- Job: a non-slip, non-scratching foot round the rim of a hollow plastic instrument base. 200,000 a year.
- Datum: underside of the base's rim, z up, mm. The rim's wall is 1.6 thick and leans inward, by 1.3 at 4.5 below the deck. The deck lies at z 16.7 on the optical axis and rises 4.7° toward the heel.
- Rim outline: heel radius 34.5 centred 53.5 behind the optical axis; sides of radius 228; two toes of radius 12 centred at (18, ±26.2); a notch between the toes.
- A hard floor plate is screwed up into the base afterwards. It lies from z 0 to 1.4, with its edge 1.3 inside the wall, or 1.7 at a flat at the heel.
- On the plate a frame rises to z 2.6; its rear corners, at (-61, ±31), come close to the wall.
- A mould mark up to 0.5 high hangs under the rim at the heel.
- Children pick at the edge and drag the instrument over tables. It must not come off.

A picked edge would peel a glued strip, so this ring is locked in by the floor plate. It is moulded in black TPE, which grips a table and bends during fitting.

The rim stands in a channel with a 1.2 mm tread under it. Outside, a bead 1.1 mm wide and 2.6 mm high, rounded at 0.9, covers the joint.

Inside, a 1.1 mm neck rises through the 1.3 mm gap beside the plate. Above the plate it widens into a lip 2.4 mm high that lies 1.3 mm over the plate's edge, or 0.9 mm at the heel's flat. The lip is wider than the gap, so it can't be drawn out while the plate is screwed in. A 0.4 mm chamfer leads it into the base.

The lip is notched over the frame's rear corners. A pocket 6 mm wide and 0.6 mm deep clears the mould mark. The middle is open, since the plate already closes it.

The part in build123d (millimetres):

```python
"""Sole. z = 0 is the tread's underside; the brief's datum, the underside of the base's rim, is at z = 1.2."""

from build123d import *

WALL = 1.6
PLAY = 0.2  # between the lip's notches and the frame
DRAFT = 0.75  # the notches' sides lean by this much; the other straight walls have no draft
GATE_ROOM = 0.6  # left free for a gate's stub, which stands up to 0.5 proud
HEEL_X = -88
HORSESHOE = [(34.5, -76.5), (228, -20.5), (12, -166), (25, 0)]  # radius and turn, or length, from heel to notch
SOLE_T, BEAD_W, BEAD_H, BEAD_R = 1.2, 1.1, 2.6, 0.9
SOLE_NECK, SOLE_LIP, SOLE_TOP, SOLE_LEAD = 1.1, 1.5, 5, 0.4  # the neck rises between the base's wall and the floor plate, and the lip lies on that plate
HEEL_POCKET_W = 6  # in the sole, for the base's gate stub
NECK_INSET = WALL + SOLE_NECK
DECK_Z = 17.9
DECK_SLOPE = 4.7
BEVEL_W = 5
BEVEL_H = 4.5
SIDE_LEAN = 1.3
BAY_X = -41
CELL_PITCH = 16.4
CELL_L = 50.3
TROUGH_R = 7.5
BAY_WALL = 1.2
PLATE_T = 0.38
COIL_L = 5
DOME_H = 0.6
BAY_Y = (CELL_L + COIL_L + DOME_H) / 2 + PLATE_T
BAY_W = CELL_PITCH / 2 + TROUGH_R + BAY_WALL
FLOOR_TOP = 2.6
SHELF_Z = 3.8
DOOR_SLIDE = 1.7
DOOR_FRAME, DOOR_FRAME_R = (BAY_X - BAY_W - DOOR_SLIDE - 1.4, BAY_X + BAY_W + 1.4, -BAY_Y - BAY_WALL - 1.4, BAY_Y + BAY_WALL + 1.4), 3.5
CUT = Mode.SUBTRACT
DECK = Plane.XY.offset(DECK_Z).rotated((0, DECK_SLOPE, 0))


def draw(sketch, amount, taper=DRAFT, mode=Mode.ADD):
    """Extrudes to either side of a sketch, with draft."""
    for face in sketch.faces():
        way = face.normal_at() * amount
        prism = Solid.extrude(face, way)
        sides = [f for f in prism.faces() if abs(f.normal_at().dot(way)) < 1e-4]
        add(prism.draft(sides, Plane(face.center(), z_dir=way), taper) if taper else prism, mode=mode)


def pad(plane, u0, u1, v0, v1, amount, mode=Mode.ADD, r=0, taper=DRAFT):
    """A drafted rectangular pad or pocket."""
    with BuildSketch(plane) as s:
        with Locations(((u0 + u1) / 2, (v0 + v1) / 2)):
            RectangleRounded(u1 - u0, v1 - v0, r) if r else Rectangle(u1 - u0, v1 - v0)
    draw(s.sketch, amount, taper, mode)


def run(at, heading, steps, grow=0):
    """A chain of tangent arcs and straights, shifted to its right by grow."""
    way = Vector(1, 0).rotate(Axis.Z, heading)
    at = Vector(at) + way.rotate(Axis.Z, -90) * grow
    for size, angle in steps:
        edge = JernArc(at, way, size + (grow if angle > 0 else -grow), angle) if angle else Line(at, at + way * size)
        at, way = edge @ 1, way.rotate(Axis.Z, angle)
    return at, way


def horseshoe(plane, inset=0):
    with BuildSketch(plane) as s:
        with BuildLine():
            at, way = run((HEEL_X, 0), 90, HORSESHOE, inset)
            JernArc(at, way, at.Y / -way.X, -90 - sum(angle for _, angle in HORSESHOE) - 90)
            mirror(about=Plane.XZ)
        make_face()
    return s.sketch


def base_room():
    with BuildPart() as room:
        loft([horseshoe(Plane.XY.offset(SOLE_T), WALL), horseshoe(DECK.offset(-BEVEL_H - 0.7), SIDE_LEAN + WALL),
              horseshoe(DECK.offset(-WALL), SIDE_LEAN + BEVEL_W + 0.6)], ruled=True)
    return room.part


with BuildPart() as p:
    extrude(horseshoe(Plane.XY, -BEAD_W), BEAD_H, dir=(0, 0, 1))
    fillet(p.edges().filter_by(Axis.Z, reverse=True), BEAD_R)
    extrude(horseshoe(Plane.XY.offset(SOLE_T)), 3, dir=(0, 0, 1), mode=CUT)
    with BuildSketch(Plane.XY.offset(SOLE_T)):  # pocket under the base's gate
        add(horseshoe(Plane.XY))
        with Locations((HEEL_X, 0)):
            Rectangle(2 * WALL, HEEL_POCKET_W, mode=Mode.INTERSECT)
    extrude(amount=GATE_ROOM, dir=(0, 0, -1), mode=CUT)
    add(base_room())  # neck and lip lie against the base's wall
    split(bisect_by=Plane.XY.offset(SOLE_TOP), keep=Keep.BOTTOM)
    extrude(horseshoe(Plane.XY, NECK_INSET), FLOOR_TOP, dir=(0, 0, 1), mode=CUT)
    extrude(horseshoe(Plane.XY, NECK_INSET + SOLE_LIP), SOLE_TOP, dir=(0, 0, 1), mode=CUT)
    chamfer(p.edges().group_by(Axis.Z)[-1], SOLE_LEAD)  # leads it into the base
    x0, x1, y0, y1 = DOOR_FRAME  # the lip steps over the frame's rear corners
    pad(Plane.XY.offset(FLOOR_TOP), x0 - PLAY, x1, y0 - PLAY, y1 + PLAY, SHELF_Z - FLOOR_TOP, CUT, DOOR_FRAME_R + PLAY)

result = p.part
```
